This trunnion carries the tail end of a tilting cradle on a machine tool, and cables pass along its axis. Distances in mm count outward from the cradle's end face.

- Cradle: centring bore 100, 9 deep; eight M10 threads on a 200 circle, first at 22.5°.
- Lip seals: on 260 diameter at 13, on 110 at 34, on 95 at 138.
- Roller bearing: bore 100, from 85 to 109; then a nut M100 × 2, to 127.
- Fixed housing wall at 30, outside the 110 seal.
- Cable guide: 71.7 outside, pushed in from the shaft's outer end at 147; three M4 screws on an 84 circle at 60°, 180° and 300° hold its flange.
- Load: 11 kN across the axis at the bearing, tilting through 150°.
- Coolant and grit reach the 260 seal; the rest runs in grease.
- 60 a year.

Everything sits round one axis, so the shaft is turned, from a flanged C45 forging. Tube would need a 94 mm wall to hold both the 260 flange and the cables' bore, and three quarters of it would go as chips. A 72 mm bore gives the guide 0.3 mm of play.

Load hardly matters. The bearing's middle lies 72 mm from the flange, and 11,000 N × 72 mm on a 110/72 section gives about 7 MPa. The seals and the bearing set the diameters. They step down outward from 260 through 110 and 100 to 95, so each part passes on from the outer end.

The flange, 25 mm thick, is both the joint to the cradle and the largest seal's track. Only 5 mm remain to the housing wall, so the M10 heads are sunk 11 mm. A spigot of 99.94 mm, 8 long, centres the shaft.

Grit wears soft tracks, so the journal and the 260 and 110 tracks are hardened. They are ground together with the spigot and the third track in one holding, which keeps them true to each other.

CAD program (CadQuery, mm):

```python
"""Tail shaft. z runs along the tilt axis: the cradle's end face is at z = -385, and outward is -z. Levels named _X are z here."""

import math
import cadquery as cq


def chamfered(profile):
    """The corners (diameter, z) of a turned section; (diameter, z, size) is a chamfered one."""
    points = []
    for before, here, after in zip(profile[-1:] + profile[:-1], profile, profile[1:] + profile[:1]):
        for other in (before, after) if len(here) > 2 else (None,):
            part = here[2] / math.hypot((other[0] - here[0]) / 2, other[1] - here[1]) if other else 0
            points.append(tuple(here[k] + part * ((other or here)[k] - here[k]) for k in (0, 1)))
    return points


def turned(profile):
    points = [(d / 2, z) for d, z in chamfered(profile)]
    return cq.Workplane("XZ").polyline(points).close().revolve(360, (0, 0, 0), (0, 1, 0))


LEAD_IN = 1.5
SEAL_WIDTH = 12
CRADLE_X = -385
TAIL_SPIGOT, TAIL_BORE = (100, 8), 72
TAIL_BEARING = (100, 150, 24)
TAIL_BEARING_X = -470
TAIL_SEAL, HUB_SEAL, RETAINER_SEAL = (260, 290, 16), (110, 140, SEAL_WIDTH), (95, 120, SEAL_WIDTH)
TAIL_FLANGE_X, TAIL_NUT, TAIL_SPIGOT_D = -410, (130, 18), TAIL_SPIGOT[0] - 0.06
TAIL_THREAD_X, TAIL_END_X = TAIL_BEARING_X - TAIL_BEARING[2] - TAIL_NUT[1] - 4, -532
TAIL_SHAFT = [(TAIL_BORE, CRADLE_X + TAIL_SPIGOT[1], 2), (TAIL_BORE, TAIL_END_X, 2), (RETAINER_SEAL[0], TAIL_END_X, LEAD_IN), (RETAINER_SEAL[0], TAIL_THREAD_X), (TAIL_BEARING[0], TAIL_THREAD_X, 1.5),
              (TAIL_BEARING[0], TAIL_THREAD_X + 20), (97, TAIL_THREAD_X + 20), (97, TAIL_THREAD_X + 24), (TAIL_BEARING[0], TAIL_THREAD_X + 24), (TAIL_BEARING[0], TAIL_BEARING_X),
              (HUB_SEAL[0], TAIL_BEARING_X, LEAD_IN), (HUB_SEAL[0], TAIL_FLANGE_X), (TAIL_SEAL[0], TAIL_FLANGE_X, 3), (TAIL_SEAL[0], CRADLE_X, 0.5),
              (TAIL_SPIGOT_D, CRADLE_X), (TAIL_SPIGOT_D, CRADLE_X + TAIL_SPIGOT[1], 1)]  # hollow for the cables


def make_tail_shaft():
    flange = cq.Workplane("XY", origin=(0, 0, TAIL_FLANGE_X))
    end = cq.Workplane("XY", origin=(0, 0, TAIL_END_X))
    return (
        turned(TAIL_SHAFT)
        # M10 clearance holes with counterbores
        .copyWorkplane(flange).polarArray(100, 22.5, 360, 8).circle(11 / 2).cutBlind(CRADLE_X - TAIL_FLANGE_X)
        .copyWorkplane(flange).polarArray(100, 22.5, 360, 8).circle(18 / 2).cutBlind(11)
        # M4 tapped holes: core, then thread at its major diameter
        .copyWorkplane(end).polarArray(42, 60, 360, 3).circle((4 - 0.7) / 2).cutBlind(12)
        .copyWorkplane(end).polarArray(42, 60, 360, 3).circle(4 / 2).cutBlind(10)
    )


result = make_tail_shaft()
```
